A satellite antenna on a drone needs a bracket that is also its electrical ground plane, at least 110 mm across. Below is a bracket block with two M4 threads, 16 mm to each side of the centre along one line. On top sits the antenna, 104 mm wide and 70 g, held from below by two M3 screws opposite each other on a 70 mm circle, at 45° to that line. The middle of its underside is hollow, 44 mm across and 3 mm deep, which leaves room for screw heads. Two 8 mm sockets point down from the antenna on the line, 32 and 46 mm from the centre on the same side, and are plugged in underneath. The antenna also contains a compass. Hard landings reach 7 g, and the place is open to rain. Make 60 a year.

A flat disc does both jobs. At 120 mm across it clears the 110 mm minimum and shows 8 mm all round the antenna. Aluminium conducts and isn't magnetic, so it can lie right under the compass; carbon steel could not.

The load is small: 70 g at 7 g is about 5 N. Sheet of 1.52 mm carries that without folds, and leaves an M3 x 6 screw about 4.5 mm to engage in the antenna.

Two 4.5 mm holes take the M4 screws, and two of 3.4 mm take the M3. The sockets get separate 10 mm holes, with 1 mm clear all round, and 4 mm of metal stays between them. The disc is cut by laser from 5052, which needs no tool at this volume, then tumbled to take the edge off and anodised against the weather.

CAD program (CadQuery, mm):

```python
"""Antenna plate."""

from math import cos, radians, sin
import cadquery as cq

CLAMP_PITCH = 16
CLEAR = {3: 3.4, 4: 4.5}
SHEET_T = 1.52
PLATE_D = 120
RADOME_PCD = 70
SMA_Y = 32
SMA_D = 8
COMPASS_Y = 46  # the compass's socket, beside the antenna's
SIDES = (-1, 1)


def polar(r, angle):
    return (r * cos(radians(angle)), r * sin(radians(angle)))


def bolt_circle(d):
    return [polar(d / 2, 45 + 90 * k) for k in range(4)]


RADOME_SCREWS = bolt_circle(RADOME_PCD)[::2]
PLATE_HOLES = [*[(CLEAR[4], (0, s * CLAMP_PITCH)) for s in SIDES], *[(CLEAR[3], p) for p in RADOME_SCREWS], *[(SMA_D + 2, (0, y)) for y in (SMA_Y, COMPASS_Y)]]

part = cq.Workplane("XY").circle(PLATE_D / 2).extrude(SHEET_T)
for d, at in PLATE_HOLES:
    part = part.faces(">Z").workplane(origin=(0, 0, SHEET_T)).pushPoints([at]).hole(d)

result = part
```
